- A fixed glass pane, 846 mm wide, 335 mm high and 8 mm thick, closes the lower part of a machine's window. This part is the dark border on its outer face.
- It hides the seal behind the pane's foot and the steel posts behind both ends.
- Above the pane hang glass doors. The view must run on into them without a bar between.
- Two clamps grip each end of the pane, centred 126 and 298 mm above its lower edge. They are 48 mm high, reach 52 mm in from the end, and their jaws take 11 mm in all.
- People lean on it and wipe it down wet. It carries no load but the clamps' grip.
- Forty are needed a year.

The clamps settle the thickness: 11 mm of jaw less 8 mm of glass leaves 3 mm. They settle the width too. A jaw reaches in 52 mm, so a 56 mm border lies under all of it with 4 mm to spare.

The border runs along the foot and up both ends, and stops there. With the top left open, nothing crosses the view where the pane meets the doors.

It is one piece, laser-cut from 5052 aluminium sheet, 846 × 335 mm overall. Mitred strips would waste less sheet but leave two joints to line up in plain sight. The corners have a 2 mm radius. Hands meet the cut edges, so they are chamfered 0.3 mm, which also helps the black powder coat to hold there. The frame is then bonded to the glass.

The part in build123d (millimetres):

```python
"""Short sill frame."""

from functools import cache
from build123d import *

EDGE_BREAK = 0.3  # on cut edges that a hand meets
LENGTH, WIDTH, HEIGHT = 1800, 1170, 1900
SEAM = 160  # from a corner to the panels and doors
BAND_Z = 875
BAND_H = 50
FRAME_TOP = BAND_Z + BAND_H
HALVES = (LENGTH / 2, WIDTH / 2)  # of a long and of a short side
ROOF_T = 2
CANOPY_TOP = HEIGHT - ROOF_T
DOOR_GAP = 2
DOOR_Z = (FRAME_TOP + DOOR_GAP, CANOPY_TOP - DOOR_GAP)
DOOR_W = tuple(half - SEAM - 2 * DOOR_GAP for half in HALVES)
BORDER = 56
BORDER_T = 3
SILL_TOP = 1262  # at the rear and the left the glazing is fixed up to here, with shorter leaves above


def outline(points, radius=0, plane=Plane.XY):
    """A polygon with rounded corners."""
    with BuildSketch(plane) as sketch:
        turning = sum(a[0] * b[1] - a[1] * b[0] for a, b in zip(points, [*points[1:], points[0]]))
        Polygon(*(points if turning > 0 else points[::-1]), align=None)
        if radius:
            fillet(sketch.vertices(), radius)
    return sketch.sketch


def break_edges(rim, size):
    """A size of 0 leaves them as cut, for the blank."""
    if size:
        chamfer(rim, size)


def sill_frame(side, edge):
    """Edges a fixed pane at its foot and both ends; x from the side's middle."""
    x, h = DOOR_W[side] + DOOR_GAP, SILL_TOP - DOOR_Z[0]
    end = [(x, 0), (x, h), (x - BORDER, h), (x - BORDER, BORDER)]
    with BuildPart() as frame:
        extrude(outline(end + [(-u, v) for u, v in end[::-1]], 2), amount=BORDER_T)
        break_edges(frame.edges().filter_by(Plane.XY), edge)
    return frame.part


@cache
def make_short_sill_frame(edge=EDGE_BREAK):
    return sill_frame(1, edge)


result = make_short_sill_frame()
```
